Stiffening tubes run back from an airship's nose over its gas-filled skin and carry the mooring mast's pull into it. This part ties a tube to the skin.

Requirements:
- Tube: aluminium, 20 mm outside diameter, resting on the skin with its axis 10 mm above it.
- Skin: 0.4 mm coated fabric, gas-tight, not to be pierced. The hull's radius is 0.9 to 1.55 m at the places of use.
- Load: up to 140 N along the tube, either way. The tube must also not lift off.
- Nothing hard or sharp may touch the skin.
- Outdoor use, all seasons.
- Each ship has 24 places, and four ships are built a year: 96 pieces.

A strip of 1 mm coated fabric goes over the tube and comes down on both sides into flat feet. It is soft against the skin and follows any of the hull's radii, so one piece fits every place.

The strip is 100 mm wide along the tube, and each foot is 35 mm long. The feet give 2 × 35 × 100 = 7,000 mm² of glue on the skin, or 0.02 MPa at 140 N. Round the upper half of the tube there are another 3,100 mm², at 0.045 MPa. The loop has an inside radius of 10.05 mm, a close fit on the tube, so the glue line stays thin. The strip is cut flat as a rectangle and takes its shape when it is laid round the tube.

CAD program (FreeCAD, mm):

```python
"""Batten belt."""

import math
import FreeCAD as App
import Part
from FreeCAD import Vector

WIDEST = 12250  # the middle body is the same fore and aft of this station
HULL_R = 3260
MIDDLE_BODY = [(700, HULL_R), (2100, 3205), (3500, 3095), (4850, 2920), (6200, 2660)]  # from WIDEST, radius
AFTERBODY = [(190, 365), (1000, 865), (1750, 1240), (2700, 1655), (3760, 2040), (4900, 2390)]  # y, radius
FOREBODY = [(19000, 2495), (19500, 2315), (19950, 2110), (20350, 1900), (20700, 1685), (21050, 1420), (21380, 1100), (21670, 720), (21755, 560), (21845, 300)]
STATIONS = [*AFTERBODY, *[(WIDEST - d, r) for d, r in MIDDLE_BODY[::-1]], *[(WIDEST + d, r) for d, r in MIDDLE_BODY], *FOREBODY]
PATCH_T = 1
BATTEN_D = 20
BATTEN_END_Y = 20750
BATTEN_BELT_WIDTH = 100
BATTEN_BELT_FOOT = 35


def sin(a):
    return math.sin(math.radians(a))


def cos(a):
    return math.cos(math.radians(a))


def tan(a):
    return math.tan(math.radians(a))


def polar(r, a):
    return Vector(r * cos(a), 0, r * sin(a))


def bearing_of(a, b):
    return math.degrees(math.atan2(b[1] - a[1], b[0] - a[0]))


def fold_line(start, heading, runs, thickness, side=0):
    """The points of each run, on the left face (1), in the middle (0) or on the right face (-1)."""
    at, off, points = start, side * thickness / 2, []
    for run in runs:
        if isinstance(run, tuple):
            angle, radius = run[0], math.copysign(run[1] + thickness / 2, run[0])
            centre = at + polar(radius, heading + 90)
            points.append([centre + polar(radius - off, heading - 90 + angle * k / 2) for k in range(3)])
            heading += angle
            at = centre + polar(radius, heading - 90)
        else:
            points.append([at + polar(run * k, heading) + polar(off, heading + 90) for k in range(2)])
            at = at + polar(run, heading)
    return points


def outline_of(runs):
    edges = [(Part.Arc(*run) if len(run) == 3 else Part.LineSegment(*run)).toShape() for run in runs]
    return Part.Face(Part.Wire(edges))


def folded(fold):
    """The sheet's section."""
    left, right = fold_line(*fold, side=1), fold_line(*fold, side=-1)
    back = [run[::-1] for run in right[::-1]]
    return outline_of([*left, (left[-1][-1], right[-1][-1]), *back, (right[0][0], left[0][0])])


def ring_at(y):
    return sum(s[0] <= y for s in STATIONS) - 1


def slope(ring):
    return bearing_of(*STATIONS[ring:ring + 2])


def hull_radius(y):
    """The radius at y of the hull's outside."""
    ring = ring_at(y)
    return STATIONS[ring][1] + (y - STATIONS[ring][0]) * tan(slope(ring))


def loop_fold(drop, loop, foot, thickness, skin_r):
    """A strip that leaves a skin of that radius, goes round a tube and comes back. It is drawn upside down: the skin is at z = 0, and the tube's axis lies drop below it."""
    heel = 2
    middle = loop + thickness + heel + foot / 2
    lean = math.degrees(middle / skin_r)
    leg, turn = drop - heel - thickness + middle * (middle - foot) / 2 / skin_r, (lean - 90, heel)
    runs = [foot, turn, leg, (180, loop), leg, turn, foot]
    trial = fold_line(Vector(0, 0, 0), -lean, runs, thickness)
    return Vector(0, 0, -drop) - (trial[3][0] + trial[3][2]) * 0.5, -lean, runs, thickness


BATTEN_BELT_FOLD = loop_fold(BATTEN_D / 2 + 0.05, BATTEN_D / 2 + 0.05, BATTEN_BELT_FOOT, PATCH_T, hull_radius(BATTEN_END_Y))


def make_batten_belt():
    section = folded(BATTEN_BELT_FOLD).translated(Vector(0, -BATTEN_BELT_WIDTH / 2, 0))
    return section.extrude(Vector(0, BATTEN_BELT_WIDTH, 0))


result = make_batten_belt()
Part.show(result)
```
